Lower left body panel, in blue, for a rink robot; two a year. Coordinates are x forward from the rear axle and height above the ice, in mm.

The panels above end 0.2 outside a curve of tangent arcs: radius 172 up to the peak (91,292), 500 until it falls at 16 degrees, then 1520 to x 593. Straps join them with M2.5 screws 4.5 inside the curve, measured square to it from its points at x -55, -5, 71, 102, 173, 255, 388, 472 and 571.

The lower edge stands on rests at height 85. Latches pull down with 200 N each on M2.5 screws at (59.5/80.5,94) and (257.5/278.5,94).

Behind it are a start button (281,128), a charging socket (328,128), a 15 mm fuse head (306,128) and a 30 mm stop button (306,165). The stop button reaches through the panel, the fuse into its thickness. The body must lift straight up past them. At full lock a front tyre, outside the panel, comes 5.5 from its inner face.

The tyre leaves 5.5 mm, so the panel is 3 mm sheet, which clears it by just over 2. Blue cast acrylic needs no paint and is laser-cut with every opening in one go.

The upper edge follows the given arcs. The rear edge is at x -81, where the first arc stands upright, and the lower edge is straight at 85, so the latches press it directly onto its rests.

One window, x 264 to 340 and height 112 to 211, opens all four controls to the hand. Its corners are rounded to 10. As the stop button and fuse stand in the panel's path, a window alone would trap the body. A slot 34 wide therefore runs from the window down through the lower edge, with 2 mm on each side of the stop button. The panel stays in one piece above the window, where at least 25 mm of sheet is left.

The model, in OpenSCAD:

```openscad
// Left side. x runs forward from the rear axle; heights above the ice, named Z, run along y. z = 0 is the outer face, and z runs inward.

$fn = 96;

SIDES = [-1, 1];  // right, left
PANEL = 3;
SKIRT_Z = 85;
NOSE_X = 593;
CREST_X = 91;  // highest point of the blue panel
CREST_Z = 292;
CREST_RADII = [172, 500, 1520];  // tangent arcs from the tail on; the second ends at this slope
CREST_TURN = 16;
SERVICE_X = [264, 340];  // window in the left panel
SERVICE_Z = [112, 211];
SERVICE_R = 10;
STRAP_PITCH = 9;
WHITE_STRAPS_X = [-55, -5, 71];
CLEAR_STRAPS_X = [102, 173, 255, 388, 472, 571];
LATCH_X = [70, 268];
LATCH_PITCH = 21;
KEEPER_V = 9;
CLEAR_2_5 = 2.9;  // holes for screws
STOP_Z = 165;
STOP_X = 306;
STOP_HEAD = [30, 14];
STOP_SLOT_W = STOP_HEAD[0] + 4;  // from the left window down through the skirt, so that the shell lifts past the mushroom, pressed or not
ARC_STEPS = 90;  // segments in each arc of the crest
eps = 0.1;

CREST_CENTRES = [
    [CREST_X, CREST_Z - CREST_RADII[0]],
    [CREST_X, CREST_Z - CREST_RADII[1]],
    [CREST_X - (CREST_RADII[2] - CREST_RADII[1]) * sin(CREST_TURN),
     CREST_Z - CREST_RADII[1] - (CREST_RADII[2] - CREST_RADII[1]) * cos(CREST_TURN)]
];

// Angles from the vertical at which the arcs meet, tail to nose.
CREST_ANGLES = [-90, 0, CREST_TURN, asin((NOSE_X - CREST_CENTRES[2][0]) / CREST_RADII[2])];

function on_arc(i, a, grow = 0) =
    CREST_CENTRES[i] + (CREST_RADII[i] + grow) * [sin(a), cos(a)];

// The point of the blue panel's upper edge at x, moved outward by grow.
function crest(x, grow = 0) =
    let (i = x <= CREST_X ? 0 : x <= CREST_X + CREST_RADII[1] * sin(CREST_TURN) ? 1 : 2)
    on_arc(i, asin((x - CREST_CENTRES[i][0]) / CREST_RADII[i]), grow);

// Where the seam straps are screwed: side 1 above the blue panel's edge, -1 below it.
function seam_holes(places, side) = [for (x = places) crest(x, side * STRAP_PITCH / 2)];

KEEPER_SCREWS = [for (x = LATCH_X, j = SIDES) [x + j * LATCH_PITCH / 2, SKIRT_Z + KEEPER_V]];

module holes(points, d) {
    for (p = points)
        translate(p) circle(d = d);
}

// A rectangle between two pairs of limits.
module area(u, v, r = 0) {
    translate([u[0] + r, v[0] + r])
        offset(r = r)
            square([u[1] - u[0] - 2 * r, v[1] - v[0] - 2 * r]);
}

function about(size, middle = 0) = [middle - size / 2, middle + size / 2];

// The blue panel's outline.
module blue_outline() {
    polygon([
        [CREST_X - CREST_RADII[0], SKIRT_Z],
        for (i = [0:2], k = [(i == 0 ? 0 : 1):ARC_STEPS])
            on_arc(i, CREST_ANGLES[i] + (CREST_ANGLES[i + 1] - CREST_ANGLES[i]) * k / ARC_STEPS),
        [NOSE_X, SKIRT_Z]
    ]);
}

linear_extrude(height = PANEL)
    difference() {
        blue_outline();
        holes(concat(seam_holes(concat(WHITE_STRAPS_X, CLEAR_STRAPS_X), -1), KEEPER_SCREWS), CLEAR_2_5);
        area(SERVICE_X, SERVICE_Z, SERVICE_R);
        area(about(STOP_SLOT_W, STOP_X), [SKIRT_Z - eps, STOP_Z]);
    }
```
